- Latches a hose drum against its rewind spring. It must hold after the hose is pulled and eased back, and let go after a further pull.
- Datum: drum axle. The pivot is a 12 mm pin, 70 mm from it, with 5.8 mm between shoulder and an 18.5 mm retaining clip.
- Ratchet: 5 mm thick, tooth tips at radius 56, notch roots at 50.5, notches 15 degrees apart in two groups. Between the groups it drops to radius 40, where the pawl must swing freely from one side to the other.
- Centring spring: 0.9 mm wire, anchored 136 mm from the axle on the line through the pivot, 48 mm between its hooks.
- Load: 18 N m on the drum, held by the pawl leaning 42 degrees off that line.
- Greased teeth, damp air, frequent clicking.
- 2,000 a year.

The pawl works as a prop, so its length decides everything. Its nose reaches 28.5 mm from the pivot. In the gaps that leaves 1.5 mm to swing through; at the notch roots only 19.5 mm is free, so it can't pass its centre and must hold.

The load along it is 18 / (0.070 x sin 42°) = 384 N. The finger, 5 mm wide and 5 mm thick, sees only 15 MPa, so it can stay slim enough to drop between teeth. Its tip is fully rounded.

Wear and damp matter more than strength: I choose stainless 420, laser cut, hardened to 50 HRC and tumbled.

A 22 mm boss surrounds the 12.4 mm pivot hole, whose play keeps the pawl free in dirt. The tail has a 5 mm eye 18 mm behind the pivot, where the spring pulls the pawl back into line from either side.

CAD program (FreeCAD, mm):

```python
"""Pawl. Origin on the pivot's axis, 70 mm from the drum axle; the nose points along -x, toward the axle when the pawl is centred."""

import math

import FreeCAD as App
import Part
from FreeCAD import Vector

LATCH_T = 5
PAWL_NOSE = 26
NOSE_R = 2.5
PAWL_BOSS = 11
PAWL_TAIL = 18
TAIL_R = 7.5
EYE_D = 5
PIVOT_D = 12
PAWL_PLAY = 0.4


def slot(x1, x2, r):
    outline = [
        Part.LineSegment(Vector(x1, -r, 0), Vector(x2, -r, 0)),
        Part.Arc(Vector(x2, -r, 0), Vector(x2 + r, 0, 0), Vector(x2, r, 0)),
        Part.LineSegment(Vector(x2, r, 0), Vector(x1, r, 0)),
        Part.Arc(Vector(x1, r, 0), Vector(x1 - r, 0, 0), Vector(x1, -r, 0)),
    ]
    wire = Part.Wire([s.toShape() for s in outline])
    return Part.Face(wire).extrude(Vector(0, 0, LATCH_T))


nose = slot(-PAWL_NOSE, 0, NOSE_R)
tail = slot(0, PAWL_TAIL, TAIL_R)

body = Part.makeCylinder(PAWL_BOSS, LATCH_T).multiFuse([nose, tail]).removeSplitter()
corners = [
    e
    for e in body.Edges
    if e.BoundBox.ZLength > LATCH_T / 2
    and abs(math.hypot(e.CenterOfMass.x, e.CenterOfMass.y) - PAWL_BOSS) < 0.01
]
body = body.makeFillet(3, corners)

pivot = Part.makeCylinder((PIVOT_D + PAWL_PLAY) / 2, LATCH_T + 2, Vector(0, 0, -1))
eye = Part.makeCylinder(EYE_D / 2, LATCH_T + 2, Vector(PAWL_TAIL, 0, -1))

result = body.cut(pivot).cut(eye)
Part.show(result)
```
